Thin plywood skins on a drone's centre wing would buckle between the ribs. A spanwise web is wanted in the front of each wing half to hold both skins.

Datum: x outward from the aircraft's centre, y aft, z up from the chord plane.
- Web position: y = 42. The skins' other supports are the leading edge's lap, ending at y = −21 at the root, and a second web at y = 146.
- Inside height between the skins, glue deducted: 29 mm at the root, falling to about 23 mm at the outer end.
- Ribs, 3 mm thick, at x = 85, 205, 325 and 445. They are already bonded on the spars, and are notched from above down to z = 3.85.
- A joint block begins at x = 565.5.
- Four a year.

Without this web the skin spans 167 mm from the leading edge's lap to the next web. With it, the spans are 63 and 104 mm, and a thin panel's buckling stress rises with the inverse square of its width.

The web only holds the skins apart, so 2 mm plywood is enough. Laser cutting gives the tapered outline and the slots in one pass.

The ribs can't move once they are on the spars, so the web has to come in from above. It is halved into them: three slots, 3.3 mm wide, and a step at the root end are open downward from z = 4 and drop into the ribs' own notches. Both pieces stay continuous through the crossing.

It runs 482 mm, from the first rib's inner face to the joint block, with 0.15 mm left there and at the skins for glue.

The model, in CadQuery:

```python
"""Front comb: the web, with x and z from the brief's datum, but drawn about y = 0; in the wing its middle plane stands at y = 42."""

import math
import cadquery as cq

GLUE = 0.15  # bond line
PLY = 3
BOOM_X = 600
SKIN = 1.2
COMB_T = 2
CENTRE_COMB_Y = (42, 146)
COMB_Z = 4
HINGE_Y, HINGE_Z, HINGE_GAP = 215, 3, 1
REAR_HALF = 5.7
WING_REAR = (HINGE_Y - HINGE_GAP, REAR_HALF + HINGE_Z, REAR_HALF - HINGE_Z)
CENTRE_ROWS = [(83, -34, 4.5, 23, 9, *WING_REAR), (599.5, 2, 4, 20, 8, *WING_REAR)]
CENTRE_RIB_X = (85, 205, 325, 445)
BOLT_X = 33


def mix(a, b, share):
    return tuple(u + (v - u) * share for u, v in zip(a, b))


def foil(row, side, wall, start=0, stop=None):
    """One face of an aerofoil as (y, z), from start to stop behind the leading edge, or to the rear edge; wall moves it inward."""
    _, lead, nose, crown, belly, rear, top, bottom = row
    high, end = (crown, top) if side > 0 else (belly, bottom)
    full, blunt = (high - 0.4 * end) / 0.38, math.sqrt(2 * nose * (rear - lead))
    first, last = (math.sqrt(back / (rear - lead)) for back in (start, stop or rear - lead))

    def point(t):
        return cq.Vector(lead + (rear - lead) * t * t, t * t * end + t * (1 - t * t) * (full + (blunt - full) * (1 - t * t) ** 8))

    points = []
    for k in range(15):
        t = first + (last - first) * k / 14
        way = (point(t + 1e-6) - point(t)).normalized()
        moved = point(t) + cq.Vector(way.y, -way.x) * wall
        points.append((moved.x if stop or k < 14 else rear, side * moved.y))
    return points


def foil_at(rows, x, side, wall=0, start=0):
    """That face at x, on the straight lines between two rows."""
    share = (x - rows[0][0]) / (rows[1][0] - rows[0][0])
    return [mix(a, b, share) for a, b in zip(*(foil(row, side, wall, start) for row in rows[:2]))]


def height_at(points, y):
    return next(mix(a, b, (y - a[0]) / (b[0] - a[0]))[1] for a, b in zip(points, points[1:]) if a[0] <= y <= b[0])


def foil_height(rows, x, y, side, wall=0):
    return height_at(foil_at(rows, x, side, wall), y)


number = 0
rows = CENTRE_ROWS
y = CENTRE_COMB_Y[number]
span = (CENTRE_RIB_X[0] - PLY / 2, BOOM_X - BOLT_X - PLY / 2 - GLUE)
ribs = [(x, COMB_Z - 60 / 2) for x in CENTRE_RIB_X]

xs = [span[0] + (span[1] - span[0]) * k / 4 for k in range(5)]
top, bottom = ([(x, side * min(side * foil_height(rows, x, y + way * COMB_T / 2, side, SKIN + GLUE) for way in (1, -1))) for x in xs] for side in (1, -1))

slots = cq.Workplane("XZ").pushPoints(ribs).rect(PLY + 2 * GLUE, 60).extrude(COMB_T, both=True)
web = cq.Workplane("XZ").polyline(bottom + top[::-1]).close().extrude(COMB_T / 2, both=True).cut(slots)

result = web
```
